A hanging toy figure needs the front half of a fixed, hollow stub arm, joined for good to a rear half on the plane y = 0. Turned round, it also serves the opposite arm, so 200,000 are needed a year. Measured from the body's axis and underside (x outward, z up), the body's outline is a full oval with a half width of 20.6 mm at z = 22, running in to z = 39.8 (exponent 2.6) and to z = 0 (exponent 2.2). Its seam leaves a slot 8.2 mm high and 5.2 mm deep, centred on z = 24.5 and y = 0, through a wall from x = 17.3 to 20.6. The rear half has two 1.8 mm holes, at x = 24.5, z = 30 and at x = 27.2, z = 17.5, and its rim is stepped back by 0.1 mm from 0.7 mm under the skin inward, to take the weld's melt. A child may pull the tip outward with 70 N at x = 32, z = 13.4; the arm must neither turn, rattle nor come out, and must stay within x = 37.

The pull acts 11.1 mm below the slot's middle, so it bends whatever sits there with 777 N mm. I fill the slot with half a rectangular peg, 8 mm high and 2.5 mm deep. If this half carried everything alone, it would see 777 / 26.7 = 29 MPa in bending and 3.5 MPa in tension, which polycarbonate bears.

Behind the wall a flange 1.8 mm thick laps the slot by 1.1 mm and stops the arm from pulling out. Small ribs on the peg stand 0.04 mm into the slot's faces and are crushed on closing, so nothing rattles.

The arm is injection moulded with a 1.5 mm wall. Its inner end follows the body's outline 0.1 mm away, drawn straight along y with 1° of draft, so the mould opens without slides. Two 1.6 mm pins with chamfered tips locate the rear half. The rim is welded ultrasonically: the bead lies 1.1 mm under the skin, where it stays out of sight.

CAD program (CadQuery, mm):

```python
"""Arm pin half. Its origin is the arm's middle, at x = 26, z = 24 from the body's axis and underside.
With welded False, as it leaves the mould: the rim still has its energy director."""

from math import cos, hypot, radians, sin, tan
import cadquery as cq

DRAFT = 1  # degrees, on the inner end, the flange and the pins' roots
SKIN_DRAFT = 0.02  # share by which a domed skin leans in over its depth
GAP = 0.1  # round what nests, is trapped or is bonded
LEAD_IN, FLARE = 0.3, 0.5  # chamfer on the pins, and how far the crush ribs stop short of the peg's edges
CRUSH = 0.04  # by which the crush ribs stand into the slot's faces
RIDGE_H, RIDGE_W, RIDGE_TIP = 0.35, 0.4, 0.04  # energy director of the ultrasonic welds, as moulded
BEAD_W = RIDGE_H * (RIDGE_W + RIDGE_TIP) / 2 / GAP  # welded, it has spread to fill the gap that is left for it
BODY_OVAL = (20.6, 22, 17.8, 22, 2.6, 2.2)
ARM_WELD = 1.1
ARM_X, ARM_Z = 26, 24
ARM_OUTLINE = [(-7.4, 12.8), (-2.5, 11.6), (2, 8.4), (5.5, 3.6), (7.6, -1.7), (7.9, -6.4), (6, -10.6), (2, -12.6),
               (-2.4, -12.2), (-6, -9.6), (-7.8, -5), (-9, 0), (-10.6, 4.8), (-11.8, 8.6), (-10.8, 11.8)]
ARM_DEPTH, ARM_FULL, ARM_WALL = 6.5, 2.3, 1.5
ARM_PINS = [(-1.5, 6), (1.2, -6.5)]
ARM_PIN_D = 1.8
ARM_PIN_L = 1.8
PEG_W, PEG_H, SHOULDER_Z, SHOULDER_X, SHOULDER_T, SHOULDER_LAP = 8, 2.5, 24.5, 17.2, 1.8, 1.2  # keyed peg and its flange
CRUSH_D, CRUSH_XS = 0.8, (17.9, 19.7)  # ribs round the peg take up its play


def oval(half, level, up, down, full_up, full_down, inset=0, count=32):
    """Points round a full oval, clockwise from its top."""
    points = []
    for k in range(count):
        across, high = sin(radians(360 * k / count)), cos(radians(360 * k / count))
        reach, full = (up, full_up) if high > 0 else (down, full_down)
        r = (abs(across / (half - inset)) ** full + abs(high / (reach - inset)) ** full) ** (-1 / full)
        points.append((r * across, level + r * high))
    return points


def inside(points, inset):
    """The points of a clockwise outline, moved inward."""
    moved = []
    for (x0, z0), (x, z), (x1, z1) in zip(points[-1:] + points, points, points[1:] + points[:1]):
        run = hypot(x1 - x0, z1 - z0)
        moved.append((x + inset * (z1 - z0) / run, z - inset * (x1 - x0) / run))
    return moved


def outline(points, y=0):
    """A smooth closed wire through the x, z points, at y."""
    edge = cq.Edge.makeSpline([cq.Vector(x, y, z) for x, z in points], periodic=True)
    return cq.Wire.assembleEdges([edge])


def dome(points, pole, depth, full):
    """An outline lofted along -y, shrinking toward its pole: 2 is an ellipse in section, 3 is fuller."""
    sections = []
    for angle in range(0, 85, 7):
        c, s = cos(radians(angle)), sin(radians(angle))
        r = (c**full + s**full) ** (-1 / full)
        size = r * c * (1 - SKIN_DRAFT * r * s)
        sections.append(outline([(x * size, pole + (z - pole) * size) for x, z in points], -depth * r * s))
    return cq.Workplane(obj=cq.Solid.makeLoft(sections))


def weld_line(plan, inset, y, welded):
    """The energy director on a land at y, or the bead that it melts to. plan gives the seam's edge at a depth under the skin."""
    widths, high = ((BEAD_W, BEAD_W), GAP) if welded else ((RIDGE_W, RIDGE_TIP), RIDGE_H)
    outer, inner = [
        cq.Solid.makeLoft([
            plan(inset + side * width / 2).moved(cq.Location((0, level, 0)))
            for level, width in zip((y, y + high), widths)
        ])
        for side in (-1, 1)
    ]
    return cq.Workplane(obj=outer).cut(cq.Workplane(obj=inner))


def flank(clear):
    """The body's outline with room round it, drawn along -y: an arm ends against it."""
    depth = ARM_DEPTH + ARM_WALL
    near = oval(*BODY_OVAL, -clear)
    far = inside(near, -depth * tan(radians(DRAFT)))
    prism = cq.Solid.makeLoft([outline(near), outline(far, -depth)])  # straight, so that the arm's halves draw from their moulds
    return cq.Workplane(obj=prism).translate((-ARM_X, 0, -ARM_Z))


def arm_half(boss_d):
    """Half of the arm on the +x side, about its middle."""
    hollow = dome(inside(ARM_OUTLINE, ARM_WALL), 0, ARM_DEPTH - ARM_WALL, ARM_FULL).cut(flank(GAP + ARM_WALL))
    for x, z in ARM_PINS:  # roots of the pins, or bosses for their holes
        root = cq.Solid.makeCone(
            boss_d / 2,
            boss_d / 2 + ARM_DEPTH * tan(radians(DRAFT)),
            ARM_DEPTH,
            cq.Vector(x, 0, z),
            cq.Vector(0, -1, 0),
        )
        hollow = hollow.cut(cq.Workplane(obj=root))

    shoulder = (SHOULDER_X - SHOULDER_T / 2 - ARM_X, 0, SHOULDER_Z - ARM_Z)
    peg = (
        cq.Workplane("XZ", origin=shoulder)
        .rect(BODY_OVAL[0] + (ARM_WALL + SHOULDER_T) / 2 - SHOULDER_X, PEG_W, centered=(False, True))
        .extrude(PEG_H)
    )
    flange = (
        cq.Workplane("XZ", origin=shoulder)
        .rect(SHOULDER_T, PEG_W + 2 * SHOULDER_LAP)
        .extrude(PEG_H + SHOULDER_LAP, taper=DRAFT)
    )

    sunk = CRUSH_D / 2 - GAP - CRUSH
    side_ribs = (  # crush ribs round the peg
        cq.Workplane("XZ", origin=(0, 0, SHOULDER_Z - ARM_Z))
        .pushPoints([(x - ARM_X, up * (PEG_W / 2 - sunk)) for x in CRUSH_XS for up in (1, -1)])
        .circle(CRUSH_D / 2)
        .extrude(PEG_H - FLARE)
    )
    face_ribs = (
        cq.Workplane("XY", origin=(0, sunk - PEG_H, SHOULDER_Z - ARM_Z))
        .pushPoints([(x - ARM_X, 0) for x in CRUSH_XS])
        .cylinder(PEG_W - 2 * FLARE, CRUSH_D / 2)
    )

    return (
        dome(ARM_OUTLINE, 0, ARM_DEPTH, ARM_FULL)
        .cut(flank(GAP))
        .cut(hollow)
        .union(peg)
        .union(flange)
        .union(side_ribs)
        .union(face_ribs)
    )


def arm_plan(inset):
    """The arm's seam at a depth under its skin."""
    arm = cq.Face.makeFromWires(outline(inside(ARM_OUTLINE, inset)))
    body = cq.Face.makeFromWires(outline(oval(*BODY_OVAL, -GAP - inset)))
    plan = arm.cut(body.moved(cq.Location((-ARM_X, 0, -ARM_Z)))).clean()
    return plan.Faces()[0].outerWire()


welded = True

pins = (
    cq.Workplane("XZ")
    .pushPoints(ARM_PINS)
    .circle(ARM_PIN_D / 2 - GAP)
    .extrude(-ARM_PIN_L)
    .faces(">Y")
    .edges()
    .chamfer(LEAD_IN)
)

result = arm_half(ARM_PIN_D).union(weld_line(arm_plan, ARM_WELD, 0, welded)).union(pins)
```
